This part is the post that the user holds on a floor-to-ceiling support pole, in bedrooms and damp bathrooms. Heights are from the top face of the foot disc, on which it stands loose.

- **Foot:** a 33 mm stub rises 26.5 mm. A 6 mm rod lies across its top, axis at 29.5 mm, and reaches 19 mm from the pole's axis at the back and 16 mm at the front. The post must not turn on the foot under 10 N m, nor rest on the rod.
- **Hand sleeve:** 37 mm bore before stretching, 585 mm long, starting at 733.5 mm.
- **Top:** a jack's guide, 33.5 mm across and 220 mm long, slides inside over 170 mm. A washer, 31 mm bore and 50 mm outside, rests on the rim.

It carries 3.0 kN down and up to 335 N m of bending. No packed piece may exceed 1,500 mm. Yearly need: 20,000.

Bending sets the section. A 38 × 2 mm tube has a modulus of 1,935 mm³, so 335 N m gives 173 MPa, about half the yield of S355. The outside stretches the sleeve by 1 mm, and the 34 mm bore leaves the guide 0.5 mm of play.

At 1,320 mm long, the tube ends 1.5 mm above the sleeve, so the washer bears on steel and not on foam.

A notch in the back wall straddles the rod and stops the post from turning. It is 7 mm wide for the 6 mm rod and 34 mm high, which leaves 1.5 mm above the rod, so the tube's end carries the thrust. The mouth flares to 11 mm to help the installer find the rod.

The tube is sawn square and the notch milled, with a round top that suits the cutter. Zinc under powder coat protects it from damp.

The part in CadQuery (millimetres):

```python
"""Lower tube."""

import cadquery as cq

POLE_D = 38
LOWER_L = 1320
LOWER_WALL = 2
NOTCH_W, NOTCH_L, NOTCH_FLARE = 7, 34, 2  # in the lower edge, at the back


def tube(d, wall, length):
    """A round tube standing on z = 0."""
    return cq.Workplane("XY").circle(d / 2).circle(d / 2 - wall).extrude(length)


slot = cq.Workplane("XZ").slot2D(2 * NOTCH_L, NOTCH_W, 90).extrude(-POLE_D)
flare = cq.Workplane("XZ").polygon(4, NOTCH_W + 2 * NOTCH_FLARE).extrude(-POLE_D)

lower = tube(POLE_D, LOWER_WALL, LOWER_L).cut(slot).cut(flare)

result = lower
```
